This part closes the dry end of a counterbalance cylinder and anchors it to a robot's column.

- Datum: centre of the anchor bearing, a spherical roller bearing Ø62 × 25, greased through its outer ring.
- The barrel's end face lies 90 mm away: Ø96 outside, Ø56 bore. On a Ø78 circle it has M10 threads at 60°, 120°, 240° and 300°, and a Ø6 dowel at 0°, measured from the direction square to the pin.
- Two slide rings, Ø84, face the part from either side, 36.5 mm apart. They keep the cylinder from rolling.
- Pull along the barrel: up to 41.5 kN, repeated.
- Air behind the piston must breathe through a filter with an M10 × 1 thread.
- The barrel swings 15° each way. Dust, 0 to 55 °C.
- 400 a year.

Lid and eye are one piece, which saves a joint in the path of 41.5 kN.

It is turned from a 42CrMo4 billet to Ø96. Then two flats are milled to leave an eye 36 mm thick, with 0.25 mm to each slide ring. Beside the bearing and its grease way about 1,075 mm² remain, which gives a mean of 39 MPa, or about 42 on the side of the grease way.

Above the eye stands a 20 mm flange. Its four screws carry 10.4 kN each. At 60° from the cross direction their axes lie 33.8 mm from the middle, so the 16 mm heads clear the eye's flats by 8 mm. A spigot of Ø55.95 × 6 centres the barrel, and a dowel hole sets its angle.

The breather screws into the flange's side. A cross hole and a 6 mm hole inside the bore's edge lead the air to it. The bearing seat is Ø61.97, with a lip behind.

The part in build123d (millimetres):

```python
"""Balancer cap. It shuts the dry end of the barrel, and is the anchor's eye as well."""

import math
from collections import namedtuple
from build123d import *

NEAR = Rot(90, 0, 0)
FAR = Rot(-90, 0, 0)
RIGHT = Rot(0, 90, 0)
HERE = Location()


def polar(radius, angle, z=0):
    return Rot(0, 0, angle) * Pos(radius, 0, z)


def on(frame, places, then=HERE):
    return [frame * place * then for place in places]


PITCH = {3: 0.5, 4: 0.7, 5: 0.8, 6: 1, 8: 1.25, 10: 1.5, 12: 1.75, 16: 2, 20: 2.5, 24: 3}
CLEAR = {3: 3.4, 4: 4.5, 5: 5.5, 6: 6.6, 8: 9, 10: 11, 12: 13.5, 16: 17.5, 20: 22, 24: 26}
PLAY, TIGHT, LEAD = 0.05, 0.06, 1  # comes off each spigot; of a press fit; lead-in of each seat
PIN_D = 30
EYE_THICK = 36
EYE_BEARING = (PIN_D, 62, 25)
EYE_LENGTH = 70
CAP_THICK = 20
BARREL = 96
BARREL_BORE = 56
CAP_SCREWS = [polar(39, a) for a in (60, 120, 240, 300)]
BARREL_DOWEL = (6, 16)
BARREL_DOWEL_AT = polar(39, 0)


def outline(points, plane=Plane.XY):
    """A sketch through the points; a third number rounds that corner."""
    with BuildSketch(plane) as sketch:
        with BuildLine():
            Polyline([p[:2] for p in points], close=True)
        make_face()
        for x, y, radius in (p for p in points if len(p) == 3):
            fillet(sketch.vertices().sort_by_distance((x, y, 0))[0], radius)
    return sketch.sketch


def put(shape, at=HERE, mode=Mode.ADD):
    add([place * shape for place in (at if isinstance(at, list) else [at])], mode=mode)


def turned(profile, at=HERE, mode=Mode.ADD):
    """A profile of (radius, z), revolved."""
    put(revolve(outline(profile, Plane.XZ), Axis.Z, mode=Mode.PRIVATE), at, mode)


def slab(points, z0, z1, at=HERE, mode=Mode.ADD):
    put(extrude(outline(points, Plane.XY.offset(z0)), z1 - z0, dir=(0, 0, 1), mode=Mode.PRIVATE), at, mode)


def oblong(width, height, radius=0, x=0, y=0):
    return [(x + a * width / 2, y + b * height / 2, radius)[:3 if radius else 2] for a, b in ((-1, -1), (1, -1), (1, 1), (-1, 1))]


def broken(profile, *numbers, size=0.5):
    """The profile with those of its corners chamfered."""
    out = []
    for k, point in enumerate(profile):
        beside = (profile[k - 1], profile[(k + 1) % len(profile)])
        out += [tuple(Vector(point) + (Vector(p) - Vector(point)).normalized() * size)[:2] for p in beside] if k in numbers else [point]
    return out


Cut = namedtuple("Cut", "kind at d depth rough pitch drill angle", defaults=(0, 0, 0, 140))


def bored(at, d, depth, rough=0):
    return Cut("bore", at, d, depth, rough)


def drilled(at, d, depth):
    return Cut("drill", at, d, depth)


def reamed(at, d, depth):
    return Cut("ream", at, d, depth, d - 0.3, 0, depth + 2)


def sunk(at, d, depth):
    return Cut("sink", at, d, depth)


def tapped(at, d, depth, pitch=0, drill=0):
    pitch = pitch or PITCH[d]
    return Cut("tap", at, d, depth, round(d - pitch, 2), pitch, drill or depth + 3 * pitch)


def machine(cuts):
    tools = []
    for cut in cuts:
        r, core, deep = cut.d / 2, cut.rough / 2, -cut.depth
        point = math.tan(math.radians(90 - cut.angle / 2))
        if cut.kind == "face":
            profile = [(core, 0), (r, 0), (r, cut.depth), (core, cut.depth)]
        elif cut.kind == "bore":
            profile = [(0, deep), (r, deep), (r, -LEAD), (r + LEAD, 0), (0, 0)]
        elif cut.kind in ("drill", "sink"):
            profile = [(0, deep - r * point * (cut.kind == "drill")), (r, deep), (r, 0), (0, 0)]
        else:
            mouth = [(r, -0.5), (r + 0.5, 0)] if cut.kind == "ream" else [(r, 0)]
            profile = [(0, -cut.drill - core * point), (core, -cut.drill), (core, deep), (r, deep), *mouth, (0, 0)]
        tool = revolve(outline(profile, Plane.XZ), Axis.Z, mode=Mode.PRIVATE)
        tools += [place * tool for place in cut.at]
    if tools:
        add(tools, mode=Mode.SUBTRACT)


CAP_NIPPLE = polar(BARREL / 2, 0) * RIGHT


def bearing_cuts(at=HERE):
    """The seat of an eye's bearing, and the lip behind it."""
    _, d, width = EYE_BEARING
    return [bored([at * Pos(0, 0, EYE_THICK / 2)], d - TIGHT / 2, (EYE_THICK + width) / 2), sunk([at * Pos(0, 0, -width / 2)], d - 5, (EYE_THICK - width) / 2 + 0.5)]


def dowel_holes(at, spare=0):
    depth = BARREL_DOWEL[1] / 2 + spare
    return reamed(at, BARREL_DOWEL[0], depth)._replace(drill=depth + 0.5, angle=118)


def grease_way(nipple):
    """It leads into the groove of the outer ring."""
    return tapped([nipple], 6, 8, drill=round(nipple.position.length - EYE_BEARING[1] / 2) + 3)


CAP_FACE = EYE_LENGTH + CAP_THICK
CAP = broken([(0, -45), (26, -45), (BARREL / 2, -20), (BARREL / 2, CAP_FACE), ((BARREL_BORE - PLAY) / 2, CAP_FACE), ((BARREL_BORE - PLAY) / 2, CAP_FACE + 6), (0, CAP_FACE + 6)], 3, 5, size=LEAD)
CAP_FLATS = [(Pos(0, side * EYE_THICK / 2, EYE_LENGTH - 60) * facing, BARREL + 26, 120, (BARREL - EYE_THICK) / 2) for side, facing in ((1, FAR), (-1, NEAR))]
BREATHER_AT, BREATHER_WAY = polar(BARREL / 2, 180, CAP_FACE - CAP_THICK / 2) * RIGHT, polar(21, 180, CAP_FACE + 6)
CAP_CUTS = bearing_cuts(FAR)
CAP_LAST = [drilled(on(Pos(0, 0, CAP_FACE), CAP_SCREWS), CLEAR[10], CAP_THICK + 1), dowel_holes([Pos(0, 0, CAP_FACE) * BARREL_DOWEL_AT], 2),
            drilled([BREATHER_WAY], 6, 16), tapped([BREATHER_AT], 10, 10, 1, 30), grease_way(CAP_NIPPLE)]

with BuildPart() as cap:
    turned(CAP)
    for at, width, depth, height in CAP_FLATS:
        slab(oblong(width, depth), 0, height + 1, at, Mode.SUBTRACT)
    machine(CAP_CUTS + CAP_LAST)

result = cap.part
```
